On the last 2,080 mm section of a robot track, a size 45 guide rail needs a true seat on top of a welded box beam 120 mm wide. Along the section from its front face, the rail's M12 screws stand at 105 mm pitch from 62.5 to 1,952.5 mm and reach 14 mm below the rail, whose underside lies 20 mm above the beam; a switch cam is held by two M6 screws on one side, 13 mm above the beam at 1,775 and 1,985 mm. One guide block presses with up to 30 kN, lifts with 21 kN and pushes sideways with about 5 kN, only the beams' end plates may touch at the section's ends, and 200 are needed a year.

The tube's own top is neither flat enough for a guide rail nor thick enough for its screws, so a bar of S235 flat, 70 × 25 mm, is welded on. Its seat is milled after welding, when the frame no longer moves.

Milling takes 5 mm off over most of the width. That leaves 20 mm under the rail and a shoulder 12.5 mm wide and 5 mm high. The 45 mm rail is centred on the bar and clamped against this shoulder, which sets its line and takes the sideways push toward it; the screws' grip takes the push the other way. The other side is open, so one straight pass of the cutter makes the seat.

Nineteen M12 threads go right through, so the screws have their full 14 mm of engagement. Two M6 threads, 16 mm deep, enter the open side for the cam and stop short of the M12 holes. The bar is 2,078 mm long, 1 mm short at each end, so that it cannot hold the end plates apart.

The part in OpenSCAD (millimetres):

```openscad
// Rear rail pad. x = 0 is its middle, 1,040 mm behind the section's front face, and x runs to the rear; z = 0 lies on the beam.

$fn = 96;
eps = 0.01;

SECTION = 2080;
SECTIONS = 3;
LENGTH = SECTION * SECTIONS;
BEAM_H = 200;
BEAM_Z = 100;
BEAM_TOP = BEAM_Z + BEAM_H;
SPLICE_GAP = 1;
// each rail is clamped against a shoulder on its right while its screws are tightened
PAD_W = 70;
PAD_T = 25;
SEAT_DEPTH = 5;
RAIL_W = 45;
RAIL_PITCH = 105;
RAIL_HOLES = 29;
RAIL_SCREW_Y = [for (k = [-RAIL_HOLES : RAIL_HOLES - 1]) LENGTH / 2 + (k + 0.5) * RAIL_PITCH];
PAD_SPANS = [for (k = [0 : SECTIONS - 1]) [k * SECTION + SPLICE_GAP, (k + 1) * SECTION - SPLICE_GAP]];
BUFFER_L = 100;
BUFFER_STROKE = 70;
DECK_L = 900;
LIMIT_Y = 405;
OVERRUN = 200;
CAM_SPARE = 20;
CAM_L = OVERRUN + BUFFER_STROKE + CAM_SPARE;
CAM_SCREW_Z = 313;
CAM_SCREW_PITCH = 210;
CAM_THREAD = 16;
CAM_FIRST = BUFFER_L + DECK_L / 2 - LIMIT_Y + OVERRUN - CAM_L / 2;
CAM_Y = [CAM_FIRST, LENGTH - CAM_FIRST];
SIDES = [-1, 1];

PAD_L = SECTION - 2 * SPLICE_GAP;
PAD_SEAT = PAD_T - SEAT_DEPTH;
CAM_SCREW_Y = [for (y = CAM_Y, side = SIDES) y + side * CAM_SCREW_PITCH / 2];

// A rail pad lies along its own x; its y points to the left.
function pad_holes(section, ys) =
    let (start = PAD_SPANS[section][0], end = PAD_SPANS[section][1])
    [for (y = ys) if (start < y && y < end) y - (start + end) / 2];

// A hole from z = 0 down into the piece.
module bore(d, depth) {
    translate([0, 0, -depth])
        cylinder(d = d, h = depth + eps);
}

module pad(section) {
    difference() {
        translate([-PAD_L / 2, -PAD_W / 2, 0])
            cube([PAD_L, PAD_W, PAD_T]);

        translate([-PAD_L / 2 - eps, -RAIL_W / 2, PAD_SEAT])
            cube([PAD_L + 2 * eps, (RAIL_W + PAD_W) / 2 + eps, SEAT_DEPTH + eps]);

        for (x = pad_holes(section, RAIL_SCREW_Y))
            translate([x, 0, PAD_T])
                bore(12, PAD_T + eps);

        for (x = pad_holes(section, CAM_SCREW_Y))
            translate([x, PAD_W / 2, CAM_SCREW_Z - BEAM_TOP])
                rotate([-90, 0, 0])
                    bore(6, CAM_THREAD);
    }
}

section = 2;

pad(section);
```
